The deck surrounds four heated blocks, together 129.8 × 161.8 mm, and keeps spills out of the incubator below. Take the middle of the block tops as origin, y back. A 100 °C plate lies at z −33; its 131 × 163 step stands inside the deck, with a 3 mm gasket on a land at z −37. Plate screws, 3.5 mm, come up at (±73.5, ±40). Pillars with M4 studs support the deck at z −10.2, at (±74.3, −62) and (±74.3, 75), and a 3 mm sponge seal lies on a ledge at z −12.2. The housing recess is 161.4 wide there, from y −96.2, open behind. A 156 × 184 lid swings on 3 mm pins at y 96, z 5.5, entering 9.6 mm notches at x ±42. It must stop at 105° and take 20 N, 190 mm from the hinge. Ethanol is used for wiping. Yearly need: 1,500.

Contact with 100 °C metal and a hard-loaded hinge point to PBT with 30% glass, injection moulded.

The opening is 131 × 163 mm at the top and widens downwards, which gives draft and room for the plate's step. The well's rim ends at z −34.7 and presses the gasket by 0.7 mm. Four bosses meet the plate at z −33, so the screws can't crush it further. Every screw hole is blind under the 2.8 mm top, so the wet face has no leak path.

The skirt stops at z −10.2 and squeezes the sponge from 3 to 2 mm. Bosses at the same level take threaded inserts for the pillars.

The lid's 3.8 N m is held about 8 mm from the hinge, some 475 N. Three bars, 30, 41 and 41 mm wide, spread it. The lugs are 9 mm wide and solid round the pin, cored only at the foot, with ribs under the deck below them. Their 3 mm holes are drilled in line.

The model, in FreeCAD:

```python
"""Deck. Here z = 0 is the table under the incubator's feet; the brief's origin, the middle of the block tops, lies at z = DECK_Z = 136."""

import math

import FreeCAD as App
import Part
from FreeCAD import Vector


def pairs(*spots):
    """Each spot and its mirror image across the middle."""
    return [(side * x, y) for x, y in spots for side in (-1, 1)]


WALL = 3
RIB = 1.8
FOOT_H = 10
BASE_T = 2
BASE_Z = FOOT_H + BASE_T
PILLAR_X = 74.3
PILLAR_L = 108
WASHER_T = 0.8
PILLARS = pairs((PILLAR_X, -62), (PILLAR_X, 75))
SEAL_T, SEAL_GAP = 3, 2
LEDGE_Z = BASE_Z + PILLAR_L + WASHER_T + WALL
SKIRT_Z = LEDGE_Z + SEAL_GAP
BLOCK_W = 65
BLOCK_L = 81
BLOCK_H = 33
DECK_Z, DECK_HALF, DECK_FRONT, DECK_REAR, DECK_BOW, DECK_R, DECK_WALL = 136, 80.5, -96, 100, 3.5, 21, 2.8
BAY_W, BAY_L = 2 * BLOCK_W + 1, 2 * BLOCK_L + 1
PLATE_Z = DECK_Z - BLOCK_H
POST_X = 73.5
PLATE_SCREWS = pairs((POST_X, -40), (POST_X, 40))
REBATE_H = 4
GASKET_T = 3
GASKET_SQUEEZE = 0.7
LID_REAR = 94
LID_DRAFT = 4
HINGE_X, HINGE_Y, HINGE_Z, HINGE_W, LUG_W, KNUCKLE_R, PIN_D = 42, LID_REAR + 2, 141.5, 28, 9, 4, 3
OPENING, STOP_REACH = 105, (12, 15.3)  # the stops meet the lid so far above its rim
STOPS = [(0, 30), *pairs((48.5, 41))]  # middle and width


def outline(z, pieces):
    """A closed wire at height z from lines (two points each) and arcs (three points each)."""
    edges = []
    for piece in pieces:
        points = [Vector(x, y, z) for x, y in piece]
        curve = Part.Arc(*points) if len(points) == 3 else Part.LineSegment(*points)
        edges.append(curve.toShape())
    return Part.Wire(edges)


def plan(z, half, front, rear, bow, front_r, rear_r):
    """An outline from above with a bowed front."""
    bow_r = (half**2 + bow**2) / (2 * bow)
    bow_y = front + bow_r
    # centre of the front corner's arc, which touches the side and the bow
    cx = half - front_r
    cy = bow_y - math.sqrt((bow_r - front_r) ** 2 - cx**2)
    angle = math.atan2(cy - bow_y, cx)
    start = (cx + front_r * math.cos(angle), cy + front_r * math.sin(angle))
    middle = (cx + front_r * math.cos(angle / 2), cy + front_r * math.sin(angle / 2))
    k = rear_r * (1 - math.sqrt(0.5))
    right = [
        (start, middle, (half, cy)),
        ((half, cy), (half, rear - rear_r)),
        ((half, rear - rear_r), (half - k, rear - k), (half - rear_r, rear)),
    ]
    left = [[(-x, y) for x, y in reversed(piece)] for piece in reversed(right)]
    return outline(z, [
        ((-start[0], start[1]), (0, front), start),
        *right,
        ((half - rear_r, rear), (rear_r - half, rear)),
        *left,
    ])


def deck_plan(z, grow, rear=DECK_REAR):
    return plan(z, DECK_HALF + grow, DECK_FRONT - grow, rear + grow, DECK_BOW, DECK_R + grow, 4 + grow)


def rectangle(x, y, z, width, length, r=0):
    """A rectangle round (x, y), with corners of radius r."""
    a, b = width / 2, length / 2
    if r:
        k = r * (1 - math.sqrt(0.5))
        wire = outline(z, [
            ((a - r, -b), (a - k, k - b), (a, r - b)),
            ((a, r - b), (a, b - r)),
            ((a, b - r), (a - k, b - k), (a - r, b)),
            ((a - r, b), (r - a, b)),
            ((r - a, b), (k - a, b - k), (-a, b - r)),
            ((-a, b - r), (-a, r - b)),
            ((-a, r - b), (k - a, k - b), (r - a, -b)),
            ((r - a, -b), (a - r, -b)),
        ])
    else:
        wire = Part.makePolygon([Vector(px, py, z) for px, py in ((-a, -b), (a, -b), (a, b), (-a, b), (-a, -b))])
    return wire.translated(Vector(x, y, 0))


def block(x, y, z, width, length, height, taper, r=0):
    """A drafted block from z, up or (with a negative height) down."""
    inset = abs(height) * math.tan(math.radians(taper))
    end = rectangle(x, y, z + height, width - 2 * inset, length - 2 * inset, r - inset if r else 0)
    return Part.makeLoft([rectangle(x, y, z, width, length, r), end], True, True)


def peg(x, y, z, r, height, taper):
    """A drafted round peg from z, up or (with a negative height) down."""
    length = abs(height)
    end_r = r - length * math.tan(math.radians(taper))
    return Part.makeCone(r, end_r, length, Vector(x, y, z), Vector(0, 0, 1 if height > 0 else -1))


drilled = True

under, rim_z = DECK_Z - DECK_WALL, PLATE_Z - REBATE_H + GASKET_T - GASKET_SQUEEZE
shell = Part.makeLoft([deck_plan(SKIRT_Z, -0.2), deck_plan(DECK_Z, 0)], True, True)
shell = shell.cut(Part.makeLoft([deck_plan(SKIRT_Z, -DECK_WALL + 0.2), deck_plan(under, -DECK_WALL)], True, True))
bodies, holes = [], []

# the well round the blocks
bodies.append(block(0, 0, under, BAY_W + 2 * WALL, BAY_L + 2 * WALL, rim_z - under, 0.6, WALL + 0.5))
for x, y in PLATE_SCREWS:  # bosses that limit the gasket's squeeze
    bodies.append(peg(x, y, under, 3.8, PLATE_Z - under, 0.6))
for x, y in pairs(*[(BAY_W / 2 + 4.5, y) for _, y in PLATE_SCREWS[::2]]):
    bodies.append(block(x, y, under, 6, 3, PLATE_Z + 4 - under, 0.6))
for x, y in PILLARS:
    bodies.append(peg(x, y, under, 4.6, SKIRT_Z - under, 0.6))
for x, y in pairs(*[(DECK_HALF - DECK_WALL, y) for _, y in PLATE_SCREWS[::2]]):  # webs from the plate's bosses to the skirt
    bodies.append(block(x, y, under, 3, 4.4, SKIRT_Z - under, 0.6))

holes.append(block(0, 0, DECK_Z, BAY_W, BAY_L, -BLOCK_H - REBATE_H, -0.6, 0.6))
for x, y in PLATE_SCREWS:
    holes.append(peg(x, y, PLATE_Z, 3 / 2, under - PLATE_Z, 0.6))
for x, y in PILLARS:
    holes.append(Part.makeCylinder(5 / 2, under - SKIRT_Z, Vector(x, y, SKIRT_Z)))

for x in (-HINGE_X, HINGE_X):
    x0 = x - LUG_W / 2
    foot_front = Vector(x0, HINGE_Y - KNUCKLE_R, DECK_Z)
    foot_rear = Vector(x0, HINGE_Y + KNUCKLE_R, DECK_Z)
    rear = Vector(x0, HINGE_Y + KNUCKLE_R - 0.2, HINGE_Z)
    top = Vector(x0, HINGE_Y, HINGE_Z + KNUCKLE_R - 0.2)
    front = Vector(x0, HINGE_Y - KNUCKLE_R + 0.2, HINGE_Z)
    lug = Part.Wire([
        Part.LineSegment(foot_front, foot_rear).toShape(),
        Part.LineSegment(foot_rear, rear).toShape(),
        Part.Arc(rear, top, front).toShape(),
        Part.LineSegment(front, foot_front).toShape(),
    ])
    bodies.append(Part.Face(lug).extrude(Vector(LUG_W, 0, 0)))
    # its foot is cored from below
    holes.append(block(x, HINGE_Y - 0.5, under, 3.4, 3.4, HINGE_Z - PIN_D - under, 1))
    rib_l = DECK_REAR - BAY_L / 2 - 3
    for side in (-1, 1):  # ribs from well to skirt
        rib_x, rib_y = x + side * (LUG_W - RIB) / 2, BAY_L / 2 + 1.5 + rib_l / 2
        bodies.append(block(rib_x, rib_y, under, RIB, rib_l, LEDGE_Z + SEAL_T + 0.3 - under, 0.6))

X_AXIS = Vector(1, 0, 0)
back = App.Placement(Vector(0, HINGE_Y, HINGE_Z), App.Rotation(X_AXIS, -OPENING)) * App.Placement(
    Vector(0, LID_REAR - HINGE_Y, DECK_Z - HINGE_Z), App.Rotation(X_AXIS, LID_DRAFT)
)
near, far = (back.multVec(Vector(0, 0, up)) for up in STOP_REACH)
for x, width in STOPS:  # the open lid's back lies on these bars
    points = [
        (DECK_REAR - 1.6, under),
        (far.y, under),
        (far.y + 0.1, DECK_Z),
        (far.y, far.z),
        (near.y, near.z),
        (near.y - 0.1, DECK_Z),
        (DECK_REAR - 1.6, DECK_Z),
        (DECK_REAR - 1.6, under),
    ]
    profile = Part.makePolygon([Vector(x - width / 2, y, z) for y, z in points])
    bodies.append(Part.Face(profile).extrude(Vector(width, 0, 0)))

if drilled:
    pin_l = 2 * HINGE_X + HINGE_W
    holes.append(Part.makeCylinder(PIN_D / 2, pin_l, Vector(-pin_l / 2, HINGE_Y, HINGE_Z), X_AXIS))

deck = shell.multiFuse(bodies).removeSplitter()
deck = deck.cut(holes).removeSplitter()

result = deck
Part.show(result)
```
